Holds the outlet ends of four air ejector cartridges, and collects and quietens their exhaust. Datum: the central feed tube's axis.

- Slides blind into an extruded chamber: walls at ±54 mm, ceiling 14 mm up at the sides, rib tops 14.5 mm down, the outer ribs reaching the walls. Air holes of 2.5 mm in the ribs, out to ±46 mm, must stay clear.
- Cartridge ends: 15.9 mm diameter, 10 mm long, with O-rings, at ±16.5 and ±37.5 mm.
- Feed tube: 11.9 mm, with an O-ring, passing right through.
- Four M3 rods with 6 mm studs at ±27 mm, 10 mm up and down; 85 N pull each.
- Cap at the outer end: oval boss 91.45 x 17.95 mm, 2 mm high. M4 threads at ±49 mm, 9 mm up and down, for screws 70 mm long that need 10 mm of thread.
- A 46 mm long foam silencer goes inside.
- Exhaust must not leak back into the vacuum, 0.08 MPa.
- 300 a year.

The bores and the boss's seat must be in line, or the feed tube won't find both its sockets. Milled 6061-T6 allows pocket and bores to be cut in one set-up.

The block is 60 mm long, which leaves the M4 x 70 screws their 10 mm of thread. Its pocket, 91.5 x 18 mm and 48 mm deep, takes the boss and the 46 mm silencer. The 12 mm floor holds 16 mm bores for the cartridges and a 12 mm bore for the tube. M3 threads 7.5 mm deep stop short of the pocket.

Round the pocket's mouth runs a groove 1.2 mm deep. It squeezes a 1.5 mm O-ring by 20% and keeps exhaust out of the chamber.

The outside is 106 mm wide, 1 mm clear of each wall. Two runners near the edges slide on the outer ribs, beyond the air holes, and the underside stays at least 1.2 mm above the air holes once the housing is on its cap. A 2 mm ramp lifts them on.

The model, in build123d:

```python
"""Front housing. Holds the cartridges' outlets and the tie rods; its pocket is the silencer."""

import math
from build123d import *

DRILL_POINT = 118
LEAD_IN, MOUTH = 0.5, 0.3  # chamfers on bores and spigots, and on the mouths of drilled and tapped holes
FACE_W = 130
RIB_Y = 10.5
SPIGOT_PLAY = 0.3
EJECTOR_Y = 25
HOUSING_W, HOUSING_H, HOUSING_R = 106, 26, 3
RUNNER_R, RELIEF_SPAN, RELIEF_R = 1.5, 90, 8.5  # two runners slide on the outer ribs and keep the underside off the air holes in the ribs
FRONT_L = 60
FRONT_RAMP = 2
STATION_XS = (-37.5, -16.5, 16.5, 37.5)  # four cartridges
SILENCER_W, SILENCER_H, SILENCER_DEPTH = 91.5, 18, 48
FACE_GROOVE_R = 11
FACE_GROOVE_DEPTH = 1.2
AIR_SOCKET_D = 12
OUTLET_D = 16
BOLT_HOLE = 4.5
BOLT_SPAN = (98, 18)
ROD_D = 3
ROD_CORE = 2.5
ROD_SPAN, ROD_TAP, ROD_DRILL = (54, 20), 7.5, 9
GROOVE_W = 2
BOLTS, RODS = ([(i * span[0] / 2, j * span[1] / 2) for i in (-1, 1) for j in (-1, 1)] for span in (BOLT_SPAN, ROD_SPAN))
SPIGOT_Y = RIB_Y + SPIGOT_PLAY
RUNNER_Y = SPIGOT_Y - EJECTOR_Y  # from the feed tube's axis, SPIGOT_PLAY above the rib tops; RIB_Y, SPIGOT_Y and EJECTOR_Y count from the extrusion's underside
SILENCER_SPAN = SILENCER_W - SILENCER_H
POINT = 0.5 / math.tan(math.radians(DRILL_POINT / 2))  # a drill's point, per mm of diameter
DOWN = (Align.CENTER, Align.CENTER, Align.MAX)


def drilled(d, depth, thread=0, thread_depth=0, mouth=0):
    """A hole down from z = 0, with the drill's point, its thread and its countersunk mouth."""
    with BuildPart() as hole:
        with BuildSketch(Plane.XZ):
            Polygon((0, 0), (0, -depth - POINT * d), (d / 2, -depth), (d / 2, 0), align=None)
        revolve(axis=Axis.Z)
        if thread:
            Cylinder(thread / 2, thread_depth, align=DOWN)
        if mouth:
            Cone(max(d, thread) / 2, max(d, thread) / 2 + mouth, mouth, align=DOWN)
    return hole.part


def ramp(y, z, size):
    """The wedge that a lead-in takes off a lower, leading edge, which runs across at y, z."""
    with BuildPart() as wedge:
        with BuildSketch(Plane.YZ):
            Polygon((y - size, z), (y + size, z), (y - size, z + 2 * size), align=None)
        extrude(amount=FACE_W, both=True)
    return wedge.part


def housing_face():
    with BuildSketch() as sketch:
        with Locations((0, RUNNER_Y)):
            Rectangle(HOUSING_W, HOUSING_H / 2 - RUNNER_Y, align=(Align.CENTER, Align.MIN))
        fillet(sketch.vertices().group_by(Axis.Y)[-1], HOUSING_R)
        fillet(sketch.vertices().group_by(Axis.Y)[0], RUNNER_R)
        with Locations((0, -HOUSING_H / 2 - RELIEF_R)):
            SlotCenterToCenter(RELIEF_SPAN, 2 * RELIEF_R, mode=Mode.SUBTRACT)
    return sketch.sketch


def housing_block(length, lead):
    """A housing's outside; the end at z = 0 goes into the extrusion first."""
    with BuildPart() as block:
        extrude(housing_face(), amount=length)
        chamfer(block.edges().group_by(Axis.Z)[0], LEAD_IN)
        add(ramp(RUNNER_Y, 0, lead), mode=Mode.SUBTRACT)
    return block.part


with BuildPart() as housing:
    add(housing_block(FRONT_L, FRONT_RAMP))
    with BuildSketch(Plane.XY.offset(FRONT_L)):
        SlotOverall(SILENCER_W, SILENCER_H)
    extrude(amount=-SILENCER_DEPTH, mode=Mode.SUBTRACT)
    with BuildSketch(Plane.XY.offset(FRONT_L)):
        SlotCenterToCenter(SILENCER_SPAN, 2 * FACE_GROOVE_R + GROOVE_W)
        SlotCenterToCenter(SILENCER_SPAN, 2 * FACE_GROOVE_R - GROOVE_W, mode=Mode.SUBTRACT)
    extrude(amount=-FACE_GROOVE_DEPTH, mode=Mode.SUBTRACT)
    with Locations(-Plane.XY):
        with Locations(BOLTS):
            CounterSinkHole(BOLT_HOLE / 2, BOLT_HOLE / 2 + MOUTH, FRONT_L, counter_sink_angle=90)
        with Locations(RODS):
            add(drilled(ROD_CORE, ROD_DRILL, ROD_D, ROD_TAP, MOUTH), mode=Mode.SUBTRACT)
        CounterSinkHole(AIR_SOCKET_D / 2, AIR_SOCKET_D / 2 + LEAD_IN, counter_sink_angle=90)
        with Locations([(x, 0) for x in STATION_XS]):
            CounterSinkHole(OUTLET_D / 2, OUTLET_D / 2 + LEAD_IN, counter_sink_angle=90)

result = housing.part
```
